This bracket holds a humanoid's shoulder servo in the open end of a channel-shaped beam, and the same piece must fit left and right; x runs outward from the robot's middle, and y (to the rear) and z (up) start at the servo's shaft. The servo's front face lies at x = 81, with M2.5 threads at y ±15, z -6 and -23 and at y ±8.5, z -36.5, a rib of y ±11 proud by 2.6 mm, a 22 mm horn, and a tail that ends at z = -39; the beam's flanges have their inner faces at y = ±22.6 and screw holes at x 46.5 and 72, z 9, and there are further holes at x 72, z -13, in the front flange and in a computer cradle behind. A side fall is estimated to bring 850 N and 17 N m of bending, the arm's drive adds 3.7 N m, and six are made a year.

A flat plate across the beam's end would flex under a side blow. This is one piece of 2 mm 5052-H32, laser cut and bent into a U: a cheek for the servo and a wing on either side as its gusset, so the bending goes into the wings edgewise.

The wings' outer faces are 45 mm apart, 0.1 mm inside each flange. Each wing has three holes for pressed-in M2.5 nuts, so all screws go in from outside. Shared evenly, 850 N is about 140 N a screw. The third one, 22 mm lower than the others, gives them a lever against tipping. With the 17 N m of bending, the fall brings this lowest screw to about 320 N; an M2.5 screw of A2-70 shears at about 1400 N.

The cheek has six screw holes, a slot for the rib and a 23.2 mm opening for the horn. The four holes at y ±15 end only 2.2 mm from the bends, where 4 mm is usual, and bending would draw them out of round; so they are laser cut as 2 mm pilots and drilled to 2.7 mm after bending. The model shows them finished, at 2.7 mm; the flat pattern for the laser is given the pilots instead. The piece is symmetrical front to rear, so half a turn fits it to the other shoulder. A hard side fall may still leave a small set, which a drop test must show.

CAD program (CadQuery, mm):

```python
"""Shoulder bracket. Here z starts at the robot's trunk pitch axis, 102 mm below the servo's shaft; x and y are the brief's."""

import cadquery as cq

SHOULDER_Z = 102  # above the trunk pitch axis
WALL = 2  # thickness of the sheet
FREE_M25 = 2.7  # clearance hole
SLIP = 0.3  # room round an actuator's rib
MEDIUM_TAIL, MEDIUM_RIB, MEDIUM_RIB_END = 39.3, 11, 32.5
MEDIUM_HOLES = [(15, 6), (15, 23), (8.5, 36.5)]
MEDIUM_HORN = 22
CLINCH_HOLE = 4.2  # for self-clinching nuts M2.5 and M3, and standoffs M2.5
SPINE_DEEP = 22.5
BEAM_HALF, BEAM_FLANGE = 81, 106
BEAM_EAR = (66, 84)
WING_TOP, WING_TIP = 118, 41.5  # of a shoulder bracket, inside the beam's flanges
WING_FOOT = SHOULDER_Z - MEDIUM_TAIL - 1.7
WING_SCREWS = [(46.5, 111), (72, 111)]
WING_LOW_SCREW = (72, 89)

root = BEAM_HALF - WALL
face = BEAM_HALF + WALL

# The side outline, as deep as the bracket, with the outsides of the bends
bracket = (
    cq.Workplane("XZ")
    .polyline([
        (face, WING_TOP),
        (WING_TIP, WING_TOP),
        (WING_TIP, BEAM_FLANGE),
        (BEAM_EAR[0] - 8, BEAM_FLANGE),
        BEAM_EAR,
        (root - 4.5, WING_FOOT),
        (face, WING_FOOT),
    ])
    .close()
    .extrude(SPINE_DEEP, both=True)
    .edges("|Z and >X")
    .fillet(2 * WALL)
)

# The room between the flanges
inside = (
    cq.Workplane("XY", origin=(WING_TIP, 0, WING_FOOT))
    .box(BEAM_HALF - WING_TIP, 2 * (SPINE_DEEP - WALL), WING_TOP - WING_FOOT, centered=(False, True, False))
    .edges("|Z and >X")
    .fillet(WALL)
)
bracket = bracket.cut(inside)

# Slot for the actuator's rib, opening for its horn and holes for its flange screws
shaft = cq.Workplane("YZ", origin=(BEAM_HALF, 0, SHOULDER_Z))
mouth, end = 4, -(MEDIUM_RIB_END + SLIP)
slot = (
    shaft.center(0, (mouth + end) / 2)
    .rect(2 * (MEDIUM_RIB + SLIP), mouth - end)
    .extrude(WALL)
    .edges("|X")
    .fillet(3)
)
horn = shaft.circle((MEDIUM_HORN + 1.2) / 2).extrude(WALL)
# The screw holes are shown finished: the four beside the bends are laser cut as 2 mm pilots, and drilled to size after bending
screws = (
    shaft.pushPoints([(s * a, -b) for a, b in MEDIUM_HOLES for s in (-1, 1)])
    .circle(FREE_M25 / 2)
    .extrude(WALL)
)
bracket = bracket.cut(slot).cut(horn).cut(screws)

# Clinch nut holes through both flanges
clinch_holes = (
    cq.Workplane("XZ")
    .pushPoints([*WING_SCREWS, WING_LOW_SCREW])
    .circle(CLINCH_HOLE / 2)
    .extrude(SPINE_DEEP, both=True)
)

result = bracket.cut(clinch_holes)
```
